Three cameras look out of the front of a small stabilised head under a drone, and this plate holds them in line and sheds their heat, up to 3.5 W, into the passing air. Seen from behind, with y to the right and z up from the tilt axis, the thermal lens is 16.9 mm in diameter at (0, 4) and stands 0.5 mm ahead of the plate's front, and its core, 21 mm square, lies against the plate's back; two daylight lenses of 11.9 and 9.9 mm sit at (8.5, -14) and (-8.5, -14), with front rings of 15.4 and 13.4 mm. The head behind is 36 mm wide, from z = -10 to 19, with round lobes of 16 and 14 mm about the daylight lenses. It offers four bosses at y = ±14.3, z = 14.5 and -2, for 1.6 mm thread-forming screws. The cameras' mass is 25 g, which landing multiplies by 100. Make 200 a year.

Heat decides the material. The head is closed, so the plate is the cameras' way to outside air, and aluminium conducts several hundred times better than a plastic cover. 6061-T6 mills cleanly and takes a black anodised coat. The landing load, about 25 N, is small for a 2.5 mm plate.

All three bores, 17, 12 and 10 mm, are cut from the outside in one clamping, which keeps their places true. They leave 0.05 mm round each barrel for bonding, enough for a barrel to lean by about 2°. So the plate's faces, milled parallel, set the lenses' direction: the daylight lenses' rings are held flat on the front, and the thermal core on the back, while the adhesive sets. The webs between them are more than 5 mm wide, which keeps a broad path for the heat.

A ring of 22 mm diameter rises 1.5 mm round the thermal lens. The lens stands out by 0.5 mm, so an obstacle meets the ring before this lens, with 1 mm to spare.

The outline follows head and lobes, with 1.7 mm fillets that a small cutter can reach. Four 1.8 mm holes match the bosses.

CAD program (CadQuery, mm):

```python
"""Camera face. Drawn flat, the outside toward -z: x and y are the head's y and z. It also draws the cameras' heat off."""

import cadquery as cq

HEAD_Y = 18
HEAD_Z = (-10, 19)
HEAD_R = 5
FACE_T = 2.5
THERMAL = (0, 4, 17, 22)  # y, z, bore, bezel diameter
DAYLIGHT = [(8.5, -14, 12, 16), (-8.5, -14, 10, 14)]
FACE_SCREWS, FACE_SCREW_HOLE, FACE_FILLET, BEZEL_H = [(y, z) for y in (-14.3, 14.3) for z in (14.5, -2)], 1.8, 1.7, 1.5


def head_outline():
    """The head seen from behind: (y, z)."""
    outline = (
        cq.Sketch()
        .push([(0, sum(HEAD_Z) / 2)])
        .rect(2 * HEAD_Y, HEAD_Z[1] - HEAD_Z[0])
        .reset()
        .vertices()
        .fillet(HEAD_R)
        .reset()
    )
    for y, z, _, bezel in DAYLIGHT:
        outline = outline.push([(y, z)]).circle(bezel / 2).reset()
    width = DAYLIGHT[0][0] - DAYLIGHT[1][0]
    outline = outline.push([(0, DAYLIGHT[0][1])]).rect(width, 8).reset()
    outline = outline.push([(0, HEAD_Z[0])]).rect(width, 6).reset().clean()

    # the inside corners where the bezels meet the head and the web between them
    sides = cq.selectors.BoxSelector((-17, -13, -1), (17, -8, 1))
    web = cq.selectors.BoxSelector((-4, -19, -1), (4, -17, 1))
    return outline.vertices(sides + web).fillet(FACE_FILLET).reset()


face = (
    cq.Workplane("XY")
    .placeSketch(head_outline())
    .extrude(FACE_T)
    .moveTo(*THERMAL[:2])
    .circle(THERMAL[3] / 2)
    .extrude(-BEZEL_H)
)
for y, z, bore, _ in (THERMAL, *DAYLIGHT):
    face = face.moveTo(y, z).circle(bore / 2).extrude(5, both=True, combine="cut")
face = face.pushPoints(FACE_SCREWS).circle(FACE_SCREW_HOLE / 2).extrude(5, both=True, combine="cut")

result = face
```
